- Cover for the brake and encoder at the back of a machine-tool motor.
- Datum: the shoulder on the motor's housing. Behind it stands a spigot, 169.2 diameter and 8 long, with a 2.5 mm O-ring in a groove 165.6 across its floor, centred 3.7 from the shoulder.
- Three pillars with M5 threads end 108 behind the shoulder, on a 146 circle, 120° apart. They are there to take the cover's screws.
- The contents reach 103 behind the shoulder and radius 80.
- Keep within 190 diameter and 120 length.
- Coolant splash, chips and the odd knock; up to 100 °C inside.
- Fitters take it off for service and must not cut the O-ring when it goes back.
- 2,000 a year, with little money for tools.

A plain round cover with no load but knocks can be thin sheet. DC01 at 1.2 mm is spun over a chuck, which costs far less than drawing dies for a cup this deep. Paint keeps the coolant from rusting it.

The bore is 169.6 mm. Over the groove floor that leaves 2.0 mm for the 2.5 mm cord, a 20 % squeeze. The fitted O-ring stands at radius 85.3, outside the bore's radius of 84.8 mm, so the rim is opened by 0.6 mm at 20°, to 85.4 mm. With the cup central, the cord then meets the slope and not the edge.

The cup has 0.2 mm of play to each side on the spigot, which would bring a sharp inner edge of the rim in to radius 85.2 mm, 0.1 mm inside the top of the cord, where it could cut the O-ring. That edge is therefore rounded to 0.3 mm. The mouth then opens to 85.6 mm, and still clears the cord at 85.4 mm with the cup off centre.

The inside is 107.4 mm deep. With its bottom on the pillars, the rim stops 0.6 mm short of the shoulder, so the screws clamp against the pillars and never load the rim. Three 5.5 mm holes take the M5 screws, each with a copper sealing ring under its head to keep the coolant out. The bottom corner has a 4 mm outside radius.

The part in build123d (millimetres):

```python
"""Rear cup. z = 0 is the inside of the bottom, and the rim points to +z."""

import math
from build123d import *

CLEARANCE_HOLE = {3: 3.4, 4: 4.5, 5: 5.5, 6: 6.6, 8: 9}
DRAFT = 1.5
FLANGE_T, NECK_L = 18, 2
TUBE_L = 136
HOUSING_L = 87
Z_TUBE = -FLANGE_T - NECK_L
Z_JOINT = Z_TUBE - TUBE_L
Z_CUP = Z_JOINT - HOUSING_L
TIE_R = 73
CUP_SPIGOT_L = 8
Z_BACK = Z_CUP - CUP_SPIGOT_L
THIRDS = [60, 180, 300]  # angles of the pillars
CUP_D, CUP_T, CUP_CORNER = 172, 1.2, 4
CUP_BORE = CUP_D - 2 * CUP_T
CUP_GAP = 0.6
CUP_LEAD_IN, SEAL_LEAD_ANGLE = 0.6, 20  # inside the rim, for the O-ring
CUP_EDGE_R = 0.3  # on the rim's inner edge, so that a cup off centre doesn't cut the O-ring
PILLAR = (5, 8, 100, 8, 10)
Z_CUP_BOTTOM = Z_BACK - PILLAR[2]
DOWN = (Align.CENTER, Align.CENTER, Align.MAX)


def polar(radius, angle):
    return radius * math.cos(math.radians(angle)), radius * math.sin(math.radians(angle))


def slope(length, angle=DRAFT):
    return length * math.tan(math.radians(angle))


def bent_section(plane, face, bends, thickness):
    """Sheet seen edge on: face is the line along one of its sides, which lies to the left of it."""
    with BuildSketch(plane) as section:
        with BuildLine():
            FilletPolyline(*face, radius=bends)
            offset(amount=thickness, side=Side.LEFT)
        make_face()
    return section.sketch


def bore(diameter, depth):
    """A hole down from each present location."""
    Cylinder(diameter / 2, depth, align=DOWN, mode=Mode.SUBTRACT)


def seal_lead(size):
    """Length of the slope that takes an O-ring down by this much."""
    return size / slope(1, SEAL_LEAD_ANGLE)


CUP_DEPTH = Z_CUP - CUP_GAP - Z_CUP_BOTTOM
CUP_SCREWS = [polar(TIE_R, a) for a in THIRDS]

with BuildPart() as cup:
    revolve(bent_section(Plane.XZ, [(0, -CUP_T), (CUP_D / 2, -CUP_T), (CUP_D / 2, CUP_DEPTH)], CUP_CORNER, CUP_T), Axis.Z)
    with Locations((0, 0, CUP_DEPTH)):
        Cone(CUP_BORE / 2, CUP_BORE / 2 + CUP_LEAD_IN, seal_lead(CUP_LEAD_IN), align=DOWN, mode=Mode.SUBTRACT)
    fillet(cup.edges().group_by(Axis.Z)[-1].sort_by(SortBy.RADIUS)[0], CUP_EDGE_R)
    with Locations(*CUP_SCREWS):
        bore(CLEARANCE_HOLE[5], CUP_T)

result = cup.part
```
